- Job: line or neutral pin of a 32 A industrial plug, with a connection for a 6 mm2 core that the service bench can undo.
- Datum, mm: z back from the plug's front rim.
- Socket (IEC 60309-2): takes a 6 mm pin, tip at z 0.5, up to the plug's floor at z 45.
- Moulded carrier: hole 6.94 across from z 45 to 52, then 7.0 to a flat seat at z 57. The pin is pressed in from behind.
- A cover closes the back at z 74, with a 7 mm hole for the insulated core.
- Core end: 6 mm2 ferrule, 12 long, entering along the axis.
- Tools reach it from one side only, and only behind z 60, where the carrier's rim ends.
- Room behind the seat: 18 across.
- Push on the tip of up to 60 N; 32 A for hours; damp air.
- Quantity: 60,000 a year.

The pin is round from end to end with cross holes at the back, so it is turned from free-cutting brass, C360, and nickel plated against damp. At 6 mm it has 28 mm² of metal, only 1.1 A/mm².

The tip is rounded to 2 mm so that it finds the socket. Behind the plug's floor the pin grows to 7 mm for a press fit in the 6.94 mm hole. A head 12 mm across then sits on the carrier at z = 57, which takes the pull when unplugging. The head runs back to z = 74, so the cover backs it against the push.

The core enters a 4.5 mm bore, 13 mm deep, which takes the whole ferrule. Two M4 screws clamp it from one side, at z = 64.5 and 70, both clear of the carrier's rim. The wall there is 3.75 mm thick, close to one screw diameter of thread.

CAD program (build123d, mm):

```python
"""Power pin."""

from build123d import *

SHROUD_L = 45
PIN_D = 6
PIN_TIP, PIN_SHOULDER, PIN_END, PIN_HEAD_D, PIN_BORE, PIN_BORE_L, PIN_SCREWS = 0.5, 57, 74, 12, 4.5, 13, (64.5, 70)


def turned(*profile):
    """A profile of (radius, z) revolved about z."""
    with BuildPart() as solid:
        with BuildSketch(Plane.XZ):
            Polygon(*profile, align=None)
        revolve(axis=Axis.Z)
    return solid.part


d = PIN_D

head, bore, floor = PIN_HEAD_D / 2, PIN_BORE / 2, PIN_END - PIN_BORE_L
with BuildPart() as pin:
    add(turned((0, PIN_TIP), (d / 2, PIN_TIP), (d / 2, SHROUD_L), (d / 2 + 0.5, SHROUD_L + 1), (d / 2 + 0.5, PIN_SHOULDER), (head, PIN_SHOULDER),
               (head, PIN_END), (bore, PIN_END), (bore, floor), (0, floor - 0.6 * bore)))
    fillet(pin.edges().filter_by(GeomType.CIRCLE).sort_by(Axis.Z)[0], 2)
    with BuildSketch(Plane.YZ), Locations([(0, z) for z in PIN_SCREWS]):
        Circle(2)
    extrude(amount=head, mode=Mode.SUBTRACT)

result = pin.part
```
